- Floor of a drawing toy's lifting unit: it carries two arm motors and slides 8 mm up two columns. Millimetres, unit down; z from the table, front at −y.
- Columns: 3 across, at (0, −40) and (0, 7), in sockets up to z 23. Upper guides, in the cover, end at z 64.6. Guide play may drop a pen at y −166 by 0.7.
- Motors hang from z 46, shafts at (±26, 4), bosses 9 across; 4.2 ear holes, 0.8 deep, at (±8, −2.7) and (±32.7, 22).
- Rack below: screws at (0, −10), (14, −10), in sockets 4.8 across, 0.8 deep.
- Cover: roof underside z 59.5, screws (±16, −36), (±15, 41), in sockets 0.8 deep for the floor's bosses: 4.52 across at (16, −36) and (−15, 41), 4.8 at the other two.
- Switches on the floor: 2 mm holes at (±22.3, 15.6), (±17.3, 19.7).
- Fixed posts, 7.3 across: (±36, −22.5), (±22.5, 36).
- Leads pass at (0, 35).
- Bottom stop: ring at z 39, radii 44 to 49.7.
- Moving load 170 g; 100,000 yearly.

The pen's sag decides the shape. I run the lower guides down to z 26, just above the column sockets, so that the guides span 38 mm between their lead-in and the top. With 0.12 mm of play, a pen 173 mm ahead of the rear column drops 0.12 / 38 × 173 = 0.55 mm. The rear guide is round. The front one is a slot 3.7 mm long, so the columns' spacing can't bind it.

It is an ABS moulding with a 2 mm floor. A skirt of about 1.5 mm stiffens the edge and lands on the ring at z 39. The motors' ears fit over 4.08 mm spigots under the floor, which place the shafts before the screws go in. The screw bosses for motors and rack rise 4 mm above the floor to give the threads their length.

The switches drop over 1.85 mm pegs. The fixed posts pass through 8.4 mm holes, and the leads through a 20 × 9 mm slot beside a flat post to which the carriage's own leads are tied.

The model, in FreeCAD:

```python
"""Carriage."""

import math
import FreeCAD as App
import Part
from FreeCAD import Vector

DRAFT = 0.6
BLEND = 0.6
SCREW_D = 2.2
PILOT_D = 1.7
BOSS_D = 4.4
SCREW_L = 6.5
SOCKET_H = 0.8
WELL_R = 42.5
WELL_ANGLES = (-32, 58)
WELL_OUT = 6.8
WELL_DRAFT = 0.55
WELL_PLAY = 1.1
FLANGE_Z = (37, 39)
DECK_Z = 73
DRUM_R = 48.5
DRUM_WALL = 1.5
FLOOR_Z = (46, 48)
ROOF_Z = 59.5
COVER_SCREWS, RISER_Y, RISER_SIZE = ((16, -36), (15, 41)), 35, (20, 9)
COLUMN_D = 3
COLUMN_Y = (-40, 7)
COLUMN_PLAY = 0.12
COLUMN_SLOT = 3.7
LOW_GUIDE_Z = (26, 29.5)
TIE_POST = (8.2, 1.4)
TIE_Y = 29.6
CAN_OFFSET = 8
EAR_PITCH = 35
EAR_T = 0.8
EAR_HOLE = 4.2
MOTOR_BOSS_D = 9
SHAFT_L = 10
FLATS_L = 6
MOTOR_TURN = 135
LIFT_MOTOR_Y = -17
RACK_SCREW_X = (0, 14)
GEAR_Y = LIFT_MOTOR_Y + SHAFT_L - FLATS_L / 2
SWITCH_PRESS = 0.6
SUB_MICROSWITCH_PITCH = 6.5  # between the mounting holes
SUB_MICROSWITCH_HOLE = 2  # mounting hole
SUB_MICROSWITCH_FREE = 5.9  # actuator's top at rest, above the holes
SHOULDER_X = 26
SHOULDER_Y = 4
SWING = 40
FINGER_L = 13.5
FINGER_W = 2.4
X, Y, Z = Vector(1, 0, 0), Vector(0, 1, 0), Vector(0, 0, 1)


def lean(high, draft=DRAFT):
    return abs(high) * math.tan(math.radians(draft))


def polar(r, degrees):
    return r * math.cos(math.radians(degrees)), r * math.sin(math.radians(degrees))


def both_sides(*points):
    return [(side * x, y) for x, y in points for side in (1, -1)]


def frame(x, y, turn=0):
    """A placement in the XY plane, turned about z."""
    return App.Placement(Vector(x, y, 0), App.Rotation(Z, turn))


def at(places, *shapes):
    """Copies of the shapes at each (x, y)."""
    return [shape.translated(Vector(x, y, 0)) for x, y in places for shape in shapes]


def pin(d, start, end):
    """A plain cylinder along z."""
    return Part.makeCylinder(d / 2, abs(end - start), Vector(0, 0, min(start, end)))


def post(d, root, tip, draft=DRAFT):
    """A drafted post or hole along z, d across at its tip."""
    direction = Vector(0, 0, 1 if tip > root else -1)
    return Part.makeCone(d / 2 + lean(tip - root, draft), d / 2, abs(tip - root), Vector(0, 0, root), direction)


def boss(d, root, tip):
    """A drafted post along z on a flat wall, with a blend round its foot."""
    r, back = d / 2 + lean(tip - root), root - math.copysign(0.2, tip - root)
    section = outline([(0, tip), (d / 2, tip), (r, root), (r + BLEND + 0.1, root), (r + BLEND + 0.1, back), (0, back)], radii=[(2, BLEND)])
    return section.revolve(Vector(0, 0, 0), Z, 360)


def bore(d, mouth, end, lead=0.3, angle=45):
    """A core pin's hole along z, with a lead-in at its mouth."""
    return [pin(d, mouth, end), post(d, mouth, mouth + math.copysign(lead, end - mouth), angle)]


def pilot(mouth, end):
    """A drafted hole along z for a tapping screw, with a lead-in."""
    return [post(PILOT_D - 2 * lean(abs(end - mouth) - 3), mouth, end),
            post(PILOT_D, mouth, mouth + math.copysign(0.3, end - mouth), 45)]


def outline(points, radii=()):
    """A closed polygon as a face in the XZ plane; radii: (index of a corner, its radius)."""
    corners = [Vector(x, 0, z) for x, z in points]
    ends = [(p, p) for p in corners]
    arcs = {}
    for i, radius in radii:
        p = corners[i]
        u = (corners[i - 1] - p).normalize()
        v = (corners[(i + 1) % len(corners)] - p).normalize()
        half = u.getAngle(v) / 2
        reach = radius / math.tan(half)
        middle = p + (u + v).normalize() * (radius / math.sin(half) - radius)
        ends[i] = (p + u * reach, p + v * reach)
        arcs[i] = Part.Arc(ends[i][0], middle, ends[i][1]).toShape()
    edges = []
    for i in range(len(corners)):
        edges.append(Part.LineSegment(ends[i - 1][1], ends[i][0]).toShape())
        if i in arcs:
            edges.append(arcs[i])
    return Part.Face(Part.Wire(edges))


def slot(size, centre, along=X):
    """A horizontal slot's wire; size: overall length and width."""
    r = size[1] / 2
    reach, side = along * (size[0] / 2 - r), Z.cross(along) * r
    a, b = centre + reach - side, centre + reach + side
    c, d = centre - reach + side, centre - reach - side
    return Part.Wire([
        Part.Arc(a, centre + reach + along * r, b).toShape(),
        Part.LineSegment(b, c).toShape(),
        Part.Arc(c, centre - reach - along * r, d).toShape(),
        Part.LineSegment(d, a).toShape(),
    ])


def slot_post(size, top, high, along=X, draft=DRAFT):
    """A drafted slot shape that widens downwards from its top."""
    wider = [s + 2 * lean(high, draft) for s in size]
    return Part.makeLoft([slot(wider, top - Z * high, along), slot(size, top, along)], True, True)


def guides(mouth, end, lead, angle=45):
    """The holes for both columns, entered from below. The front one is a slot, so that their spacing can't bind."""
    size, start = (COLUMN_SLOT, COLUMN_D + COLUMN_PLAY), Vector(*COLUMNS[0], mouth + lead)
    return at([COLUMNS[1]], *bore(COLUMN_D + COLUMN_PLAY, mouth, end, lead, angle)) + [
        Part.Face(slot(size, start, Y)).extrude(Vector(0, 0, end - mouth - lead)),
        slot_post(size, start, lead, Y, angle),
    ]


def well_d(z):
    """A fixed post's diameter at this height."""
    return WELL_OUT + 2 * lean(DECK_Z - z, WELL_DRAFT)


WELLS = both_sides(*[polar(WELL_R, angle) for angle in WELL_ANGLES])
COLUMNS = [(0, y) for y in COLUMN_Y]
SHOULDERS = [frame(SHOULDER_X, SHOULDER_Y), frame(-SHOULDER_X, SHOULDER_Y, 180)]
MOTORS = [frame(side * SHOULDER_X, SHOULDER_Y, -side * MOTOR_TURN) for side in (1, -1)]
EARS = [Vector(side * EAR_PITCH / 2, -CAN_OFFSET, 0) for side in (1, -1)]
MOTOR_SCREWS = [tuple(motor.multVec(ear))[:2] for motor in MOTORS for ear in EARS]
RACK_SCREWS = [(x, GEAR_Y) for x in RACK_SCREW_X]
SWITCHES = [  # each is pressed by a finger on its arm at the forward end of the swing
    SHOULDERS[k] * frame(0, 0, -side * SWING) * frame(-FINGER_L, side * (FINGER_W / 2 + SUB_MICROSWITCH_FREE - SWITCH_PRESS))
    for k, side in enumerate((1, -1))]
SWITCH_PEGS = [tuple(switch.multVec(Vector(side * SUB_MICROSWITCH_PITCH / 2, 0, 0)))[:2] for switch in SWITCHES for side in (1, -1)]

(under, floor), skirt = FLOOR_Z, FLANGE_Z[1]
section = outline([(0, under), (DRUM_R - DRUM_WALL - 0.1, under), (DRUM_R - DRUM_WALL, skirt), (DRUM_R - 0.1, skirt), (DRUM_R, floor), (0, floor)], radii=[(1, BLEND)])
carriage = section.revolve(Vector(0, 0, 0), Z, 360)
solids, holes = [], []

holes += at(WELLS, pin(well_d(under) + WELL_PLAY, under - BLEND, floor))
holes += at([tuple(shoulder.Base)[:2] for shoulder in SHOULDERS], pin(MOTOR_BOSS_D + 0.4, under, floor))
holes.append(Part.Face(slot(RISER_SIZE, Vector(0, RISER_Y, under))).extrude(Vector(0, 0, floor - under)))

for places, spigot, high in ((MOTOR_SCREWS, EAR_HOLE - 0.12, EAR_T - 0.1), (RACK_SCREWS, BOSS_D + 0.2, SOCKET_H - 0.1)):
    solids += at(places, boss(BOSS_D, floor, floor + 4), pin(spigot, under - high, under))
    holes += at(places, *pilot(under - high, floor + 4))

places = both_sides(*COVER_SCREWS)
solids += at(places, boss(BOSS_D, floor, ROOF_Z + SOCKET_H))
holes += at(places, *pilot(ROOF_Z + SOCKET_H, ROOF_Z - SCREW_L + 1))
holes += at(places, post(SCREW_D, under, ROOF_Z - SCREW_L - 0.2))

# the lower guides
solids += at(COLUMNS, boss(COLUMN_D + 3, under, LOW_GUIDE_Z[0]))
holes += at(COLUMNS, post(COLUMN_SLOT + 0.2, floor, LOW_GUIDE_Z[1]))
holes += guides(*LOW_GUIDE_Z, 0.6)

solids += at(SWITCH_PEGS, pin(SUB_MICROSWITCH_HOLE - 0.15, floor, floor + 4),
             post(SUB_MICROSWITCH_HOLE - 0.6, floor + 4, floor + 4.6, draft=20))
solids.append(slot_post(TIE_POST, Vector(0, TIE_Y, ROOF_Z - 0.4), ROOF_Z - 0.4 - floor))

carriage = carriage.fuse(solids).removeSplitter()
result = carriage.cut(holes).removeSplitter()
Part.show(result)
```
